Tools are bolted to our robot's last axis through this part. Its outer face must follow ISO 9409-1-50-4-M6: a 63 mm pilot, a 31.5 mm H7 bore 6 mm deep, four M6 threads on a 50 mm circle at 45°, and a 6 mm H7 pin hole on that circle at 0°. That face is the datum.

The arm's cast aluminium head has a seat 12 mm behind it, in a recess 80.4 mm across and 6 mm deep, and then a 64 mm bore at least 8 mm deep. Eight M3 threads stand in the seat on a 72 mm circle, from 22.5°. Two 4 mm dowels stand 4 mm out of it, on the same circle at 0° and 135°.

The joint must hold 107 N m, keep water out at 1 m, and always bring the pin hole back to the same angle. Tools are changed often, amid weld spatter. Every gram here costs payload.

Threads that are used often, in spatter and water, call for stainless steel. 303 turns well, so the flange is turned from bar and then drilled.

Eight M3 screws at 3 kN give 8 × 3 kN × 0.15 × 36 mm = 130 N m of friction, against 107. The dowels back that up and fix the angle. They aren't opposite each other, so the flange fits one way only. Their holes are 4.02 mm and 4.3 mm deep, and stay blind, with 1 mm of metal under the drill's run-out. That run-out must be cut with a flat-bottomed drill: the point of a common 118° drill of 3.8 mm is 1.1 mm long, and would break through the rim.

The rim is 80 mm across and 6 mm thick, with the screw heads sunk 3.2 mm. Behind it a 63.9 mm spigot, 8 mm long, centres the flange and carries an O-ring in a groove cut down to 61.6 mm.

The back is hollowed in two steps, 54 mm wide and 4 mm deep, then 38 mm wide and 10 mm deep. That saves about 130 g, and leaves a thick ring where the M6 threads need it.

CAD program (CadQuery, mm):

```python
"""Tool flange. Its face is that of ISO 9409-1-50-4-M6. Two dowels in its back clock that face to the zero of the robot's last axis."""

import math
import cadquery as cq

FLANGE_Z = 170
PITCH = {6: 1}
TAP_DRILL = {6: 5}
CLEAR = {3: 3.4}
CAST_SLIP = 0.1
REAM_STOCK, REAM_RUN_OUT = 0.2, 1.5
DOWEL_PLAY = 0.02
LEAD = 0.5  # lead-in chamfer


def polar(radius, angle):
    return radius * math.cos(math.radians(angle)), radius * math.sin(math.radians(angle))


CORD_GROOVE = (2, 1.2)
HEAD_END = 164
FLANGE_OD, FLANGE_T, FLANGE_SPIGOT, FLANGE_BACK, FLANGE_SCREW_PCD, FLANGE_SCREWS = 80, 6, 64, 20, 72, 8
FLANGE_HOLLOW = ((54, 4), (38, 10))  # in its back: diameters and depths
FLANGE_DOWEL_TURNS = (0, 135)  # between the screws and not opposite each other, so that the flange fits one way only; the first is in line with the ISO pin
FLANGE_DOWEL_HOLE = 4.3
FLANGE_RUN_OUT = 0.7
ISO_PILOT, ISO_BORE, ISO_PCD, ISO_PIN, ISO_TURN, ISO_DEPTH, ISO_THREAD = 63, 31.5, 50, 6, 45, 6, 10  # ISO 9409-1-50-4-M6

FLANGE_DOWEL_D = 4
FLANGE_DOWEL_SPOTS = [polar(FLANGE_SCREW_PCD / 2, angle) for angle in FLANGE_DOWEL_TURNS]
PIN_SPOT = (ISO_PCD / 2, 0)
FLANGE_STEP, FLANGE_CORD_Z = HEAD_END - FLANGE_Z, 4 - FLANGE_BACK
SINK = {3: (6, 3.2)}


def flange_section():
    bore, pilot, rim = ISO_BORE / 2, ISO_PILOT / 2, FLANGE_OD / 2
    spigot, back = (FLANGE_SPIGOT - CAST_SLIP) / 2, FLANGE_STEP - FLANGE_T
    (wide, ledge), (narrow, floor) = [(d / 2, depth - FLANGE_BACK) for d, depth in FLANGE_HOLLOW]
    return [
        (0, -ISO_DEPTH), (bore, -ISO_DEPTH),
        (bore, -LEAD), (bore + LEAD, 0),
        (pilot - LEAD, 0), (pilot, -LEAD),
        (pilot, FLANGE_STEP),
        (rim - 0.3, FLANGE_STEP), (rim, FLANGE_STEP - 0.3),
        (rim, back + LEAD), (rim - LEAD, back),
        (spigot, back),
        (spigot, 1 - FLANGE_BACK), (spigot - 1, -FLANGE_BACK),
        (wide + LEAD, -FLANGE_BACK), (wide, LEAD - FLANGE_BACK),
        (wide, ledge),
        (narrow + LEAD, ledge), (narrow, ledge + LEAD),
        (narrow, floor), (0, floor),
    ]


def flange_groove():
    width, depth = CORD_GROOVE
    return (
        cq.Workplane("XY", origin=(0, 0, FLANGE_CORD_Z - width / 2))
        .circle((FLANGE_SPIGOT + 1) / 2)
        .circle(FLANGE_SPIGOT / 2 - depth)
        .extrude(width)
    )


def tapped_hole(m, thread):
    """A blind thread, with the drill's run-out under it."""
    depth, r = thread + 3 * PITCH[m], TAP_DRILL[m] / 2
    tip = depth + r * math.tan(math.radians(20))
    return (
        cq.Workplane("XZ")
        .polyline([(0, 0), (m / 2, 0), (m / 2, -thread), (r, -thread), (r, -depth), (0, -tip)])
        .close()
        .revolve(360, (0, 0, 0), (0, 1, 0))
    )


def rear_spots(spots):
    """Places on a part, as seen from its back."""
    return [(x, -y) for x, y in spots]


flange = (
    cq.Workplane("XZ")
    .polyline(flange_section())
    .close()
    .revolve(360, (0, 0, 0), (0, 1, 0))
    .cut(flange_groove())
)

# ISO face: threads and pin hole
thread = tapped_hole(6, ISO_THREAD).val()
flange = (
    flange.copyWorkplane(cq.Workplane("XY"))
    .polarArray(ISO_PCD / 2, ISO_TURN, 360, 4)
    .cutEach(lambda loc: thread.moved(loc))
)
flange = (
    flange.copyWorkplane(cq.Workplane("XY"))
    .pushPoints([PIN_SPOT])
    .cboreHole(round(ISO_PIN - REAM_STOCK, 1), ISO_PIN, ISO_DEPTH, ISO_DEPTH + REAM_RUN_OUT)
)

# Mounting screws
flange = (
    flange.copyWorkplane(cq.Workplane("XY", origin=(0, 0, FLANGE_STEP)))
    .polarArray(FLANGE_SCREW_PCD / 2, 22.5, 360, FLANGE_SCREWS)
    .cboreHole(CLEAR[3], *SINK[3], FLANGE_T)
)

# Dowel holes in the back: reamed, with the drill's run-out under them and chamfered mouths
back = cq.Plane(origin=(0, 0, FLANGE_STEP - FLANGE_T), xDir=(1, 0, 0), normal=(0, 0, -1))
spots = rear_spots(FLANGE_DOWEL_SPOTS)
dowel_hole_d = FLANGE_DOWEL_D + DOWEL_PLAY
flange = (
    flange.copyWorkplane(cq.Workplane(back))
    .pushPoints(spots)
    .hole(round(dowel_hole_d - REAM_STOCK, 1), FLANGE_DOWEL_HOLE + FLANGE_RUN_OUT)
    .pushPoints(spots)
    .cskHole(dowel_hole_d, dowel_hole_d + 2 * LEAD, 90, FLANGE_DOWEL_HOLE)
)

result = flange
```
